Each jaw of the grab has two arms, each with its own drive. When the load sits at one end, the far arm's effort must reach it, and this member carries it across.

From the middle of the jaw, along the member, each arm's inner cheek lies between 381 and 396 mm. The outer cheek's inner face is at 480 mm. The inner cheek can be pierced to suit; the outer one must stay whole. Inside the arm, the strips that close it run 80 mm from your axis on one side and 83 mm on the other, and there must be room to weld.

Design for 32 kN m of twist. Both ends get welded shut, and the jaw is painted afterwards. 120 a year.

Twist is the load, so a round tube uses its steel best. I take 140 by 12 mm seamless S355: π(140⁴ − 116⁴) / (16 × 140) = 285 cm³, and 32 kN m gives 112 MPa of shear, a little over half of what the steel yields at. In the arm, a 70 mm radius leaves 10 mm to the nearer strip, enough for a weld round the cheek.

It is sawn to 960 mm. Each end passes through the inner cheek and butts against the outer one, so both cheeks of an arm are welded to it and share the twist.

Sealed air would blow through the last weld as it closes. A 6 mm hole through one wall, 438 mm to each side of the middle, opens the tube into the hollow of each arm. There the holes are hidden from the weather. The piece needs nothing but sawing and drilling.

The model, in FreeCAD:

```python
"""Cross tube."""

import FreeCAD as App
import Part
from FreeCAD import Vector

LANE = 438  # from the middle of the jaw to the middle of each arm
ARM_W = 114
CHEEK_T = 15
TUBE_D, TUBE_WALL = 140, 12
VENT_D = 6  # opens the tube into each arm
ARM_GAP = ARM_W - 2 * CHEEK_T
TUBE_L = 2 * LANE + ARM_GAP
diameter = TUBE_D
wall = TUBE_WALL
length = TUBE_L

base = Vector(0, 0, -length / 2)
tube = Part.makeCylinder(diameter / 2, length, base)
tube = tube.cut(Part.makeCylinder(diameter / 2 - wall, length, base))

for z in (-LANE, LANE):
    vent = Part.makeCylinder(VENT_D / 2, diameter, Vector(0, 0, z), Vector(1, 0, 0))
    tube = tube.cut(vent)

result = tube
Part.show(result)
```
